Under each end of a walker's electronics box sits a small bracket that takes the box's weight. Please design it; 24 a year.

Take the datum on the front face of the frame's upright, where an M8 bolt comes through from behind and reaches 20 mm forward of the face. The box's flat floor lies 10 mm above the bolt's axis. It starts at the upright's face and runs 140 mm forward. Cable grommets in the floor come to within 13.5 mm of the bolt's axis on the inboard side.

The filled box weighs 4.4 kg, shared by two brackets; allow three times that for thresholds. Four small screws already hold the box back against the uprights, so this part only supports it from below. Floors may be wet.

A plain cantilever bar is enough. Three times half the box is 65 N, and at 70 mm from the upright that makes 4.5 N m. A bar 25 mm wide and 20 mm high has 1,667 mm³ of section modulus, so it sees under 3 MPa.

The thread sets the height, not the load. With the bolt's axis 10 mm below the floor, a 20 mm bar centred on it touches the floor and leaves 6 mm of metal above and below an M8 thread. The 25 mm width stays 1 mm clear of the grommets.

I saw it from 6061 flat bar, 125 mm long, which supports the floor to within 15 mm of its front edge. One end is drilled and tapped 28 mm deep, so the bolt can't bottom before it clamps. The flat floor keeps the bar from turning on its single bolt. Black paint covers it.

CAD program (CadQuery, mm):

```python
"""Bearer."""

import cadquery as cq

BEARER_L, BEARER_W, BEARER_H, BEARER_TAP = 125, 25, 20, 28

bearer = (
    cq.Workplane("YZ")
    .rect(BEARER_W, BEARER_H)
    .extrude(-BEARER_L)
    .cut(cq.Workplane("YZ").circle(8 / 2).extrude(-BEARER_TAP))
)

result = bearer
```
